Two 30 × 42 × 7 mm ball bearings carry a hollow 30 mm spindle, with 18 mm between the facing sides of their inner rings. This part keeps those rings apart while an M30 × 1.5 nut clamps the stack, and it turns with the spindle inside a fixed housing with a 36 mm bore. Around its end lie two fixed wave washers, 35 mm inside, that press on one outer ring and can follow a few tenths of a millimetre. The inner rings measure 34.2 mm outside. The bearings are sealed; 300 spacers are needed a year.

The spacer must touch the inner rings only and pass inside the wave washers, so its outside is 34 mm: 0.5 mm clear of the washers all round and 1 mm clear of the housing. The bore is 30.1 mm, which slides over the spindle and leaves a wall of 1.95 mm.

It is turned from aluminium 6061-T6 and left bare. The nut only compresses it, and the ring faces spread that load over the full circle. Its 18 mm length needs no fitting to the housing, because the washers take up a small error. What matters is that both ends are parallel, since a skewed end would tilt the inner rings. Chamfers of 0.3 mm keep burrs off the ring faces.

The part in CadQuery (millimetres):

```python
"""Inner spacer."""

import cadquery as cq

BEARING_ID = 30
BEARING_W = 7
BEARING_SPAN = 25
SPACER_L = BEARING_SPAN - BEARING_W
SHOULDER_D = 34  # touches the inner rings only

result = (
    cq.Workplane("XY")
    .circle(SHOULDER_D / 2)
    .circle((BEARING_ID + 0.1) / 2)
    .extrude(SPACER_L)
    .edges("%CIRCLE")
    .chamfer(0.3)
)
```
